A small camera sits inside each moving eyeball of a robot head, and it cooks in there: 0.75 W, in air at 30 °C. Keep it below 70 °C and hold it so that it can be replaced from behind.

Take the eyeball's centre as datum. The nylon ball ends in a flat 6 mm behind it, with a 10.3 mm bore running forward from the flat for 17.7 mm. The camera is 5.5 mm across and reaches from 6 behind the centre to 13 ahead. A 3.4 mm cross hole, 2.5 behind the centre, lets a key in from either side. Behind the flat, an arm of the ball passes 5.3 above the axis. The eye turns 22° each way, and a fixed wall stands 20.3 to its inner side, as far as 25 behind the centre. The same piece should fit left and right eyes. Ten a year.

The heat has to get out of the nylon, so a 10 mm aluminium barrel fills the ball's bore, with room for a film of adhesive, and carries the heat to three fins behind the flat. The camera slides into a 5.6 mm through bore in thermal paste.

The fins are 26 mm across, 1 thick and 5 apart. Turned 22°, the last one reaches 19 sin 22° + 13 cos 22° = 19.2 mm inward, 1.1 short of the wall; 30 mm fins would hit it. A flat 5.1 above the axis passes under the arm.

About 22 cm² stays exposed. At 10 W/m²K that means some 34 K, so about 64 °C, to be measured.

An M3 hole runs through both sides of the barrel in line with the key hole, so a set screw locks the camera in either eye. Barrel, bore and fins are turned together, then the flat is milled and the piece anodised black.

The model, in FreeCAD:

```python
"""Camera heat sink. The origin is the eyeball's centre; z points forward, the way the camera looks, and y up.
Its barrel is bonded into the eyeball, and its fins stand upright behind it, cut flat under the ball's arm.
The camera slides in from behind in thermal paste, and a set screw on the outer side holds it"""

import FreeCAD as App
import Part
from FreeCAD import Vector

LEAD_IN = 0.4
EYE_BACK = 6
CAMERA_D = 5.5
SINK_D, SINK_FRONT, SINK_BORE, SINK_HUB, SINK_FLAT, SINK_SCREW_Y = 10, 11.5, CAMERA_D + 0.1, 9, 5.1, 2.5  # the camera's heat sink, from the eye's centre
FIN_D, FIN_T, FIN_GAP, FIN_COUNT = 26, 1, 5, 3
SINK_BACK = EYE_BACK + FIN_COUNT * (FIN_T + FIN_GAP) - FIN_GAP
X, Z = Vector(1, 0, 0), Vector(0, 0, 1)

FIN_LEVELS = [-EYE_BACK - FIN_T - k * (FIN_T + FIN_GAP) for k in range(FIN_COUNT)]

r = SINK_D / 2
barrel = Part.makeCylinder(r, SINK_FRONT - LEAD_IN + EYE_BACK, Vector(0, 0, -EYE_BACK), Z)
nose = Part.makeCone(r, r - LEAD_IN, LEAD_IN, Vector(0, 0, SINK_FRONT - LEAD_IN), Z)
hub = Part.makeCylinder(SINK_HUB / 2, SINK_BACK - EYE_BACK, Vector(0, 0, -SINK_BACK), Z)
fins = [Part.makeCylinder(FIN_D / 2, FIN_T, Vector(0, 0, z), Z) for z in FIN_LEVELS]
sink = barrel.multiFuse([nose, hub, *fins]).removeSplitter()

flat = Part.makeBox(2 * FIN_D, FIN_D - SINK_FLAT, SINK_BACK - EYE_BACK, Vector(-FIN_D, SINK_FLAT, -SINK_BACK))
bore = Part.makeCylinder(SINK_BORE / 2, SINK_FRONT + SINK_BACK, Vector(0, 0, -SINK_BACK), Z)
lead_in = Part.makeCone(SINK_BORE / 2 + LEAD_IN, SINK_BORE / 2, LEAD_IN, Vector(0, 0, -SINK_BACK), Z)
screw = Part.makeCylinder(3 / 2, 2 * SINK_D, Vector(-SINK_D, 0, -SINK_SCREW_Y), X)
for tool in (flat, bore, lead_in, screw):
    sink = sink.cut(tool)

result = sink.removeSplitter()
Part.show(result)
```
